A 13 mm cable harness rises through the hollow main axis of a robot arm and is twisted by 165° each way. Its lower end must be held still, far enough down to leave about 280 mm of free length up to the next tie. The part hangs from a horizontal deck: two M4 threads lie 56.5 mm from the axis, 5 mm to each side. The harness arrives from that same side and is to be held about 28 mm from the axis, its centre 151.5 mm below the deck. A floor lies 160 mm below the deck, and a belt pulley of 31 mm radius turns round the axis just beneath the deck. Allow for a pull of 10 N in any direction. It works in a closed, dry housing, and 200 are needed yearly.

The fixing is up at the deck and the tie is down near the floor, so the part is a long Z: a foot, a leg of 145 mm and a tongue that reaches 20 mm toward the axis. The leg stands 44 mm from the axis, which leaves 13 mm to the pulley.

I cut it by laser from 2.5 mm mild steel, 20 mm wide, round its long edges and the tongue's end to 1 mm, bend it twice and zinc plate it. A pull of 10 N at the tie makes 1,500 N mm at the foot. Across the two 4.5 mm holes the section modulus is 11 × 2.5² / 6 = 11.5 mm³, less 0.8 for the rounded edges, so the stress is 140 MPa, below the steel's 235.

The harness lies on the lower bend, so that one has a wide outer radius of 12.5 mm. The cable tie goes right round the tongue and needs no slot. The tongue ends 4 mm past the tie, where the harness turns up to the axis and rubs as it twists. A square edge there would chafe the wires, and square long edges the tie, so all edges of the tongue are rounded to 1 mm. This is done on the flat blank, where the long edges are rounded in one run right to the end of the foot.

The part in build123d (millimetres):

```python
"""Cable bracket, drawn upside down: its foot lies against the deck at Z = 0, and Z runs down from there. X = 0 is the leg's face toward the axis, and X runs away from the axis."""

from collections import namedtuple
from build123d import *

Thread = namedtuple("Thread", "pitch clear head sink")
METRIC = {3: Thread(0.5, 3.4, 5.5, 6.5), 4: Thread(0.7, 4.5, 7, 8), 5: Thread(0.8, 5.5, 8.5, 9.5), 6: Thread(1, 6.6, 10, 11), 8: Thread(1.25, 9, 13, 15),
          10: Thread(1.5, 11, 16, 18), 12: Thread(1.75, 13.5, 18, 20)}
BRACKET_W, BRACKET_T, BRACKET_FOOT, BRACKET_BEND = 20, 2.5, 17.5, 10
BRACKET_SCREWS = [(12.5, y) for y in (-5, 5)]
Bracket = namedtuple("Bracket", "at height tongue")  # the leg's distance from the axis, the tongue's height and length
BRACKET_1 = Bracket(44, 145, 20)
bracket = BRACKET_1

t, high = BRACKET_T, bracket.height
with BuildPart() as strap:
    with BuildSketch(Plane.XZ) as section:
        Polygon((0, 0), (BRACKET_FOOT, 0), (BRACKET_FOOT, t), (t, t), (t, high), (-bracket.tongue, high), (-bracket.tongue, high - t), (0, high - t), align=None)
        for corner, radius in (((0, 0), 2 * t), ((t, high), BRACKET_BEND + t), ((t, t), t), ((0, high - t), BRACKET_BEND)):
            fillet(section.vertices().sort_by_distance(corner)[0], radius)
    extrude(amount=BRACKET_W / 2, both=True)
    fillet([e for e in strap.edges() if e.center().X < -BRACKET_BEND - 1], 1)  # the tongue's edges, for the harness and its tie; the rounding runs on along the strap to the foot
    with Locations(*BRACKET_SCREWS):
        Cylinder(METRIC[4].clear / 2, 4 * t, mode=Mode.SUBTRACT)

result = strap.part
```
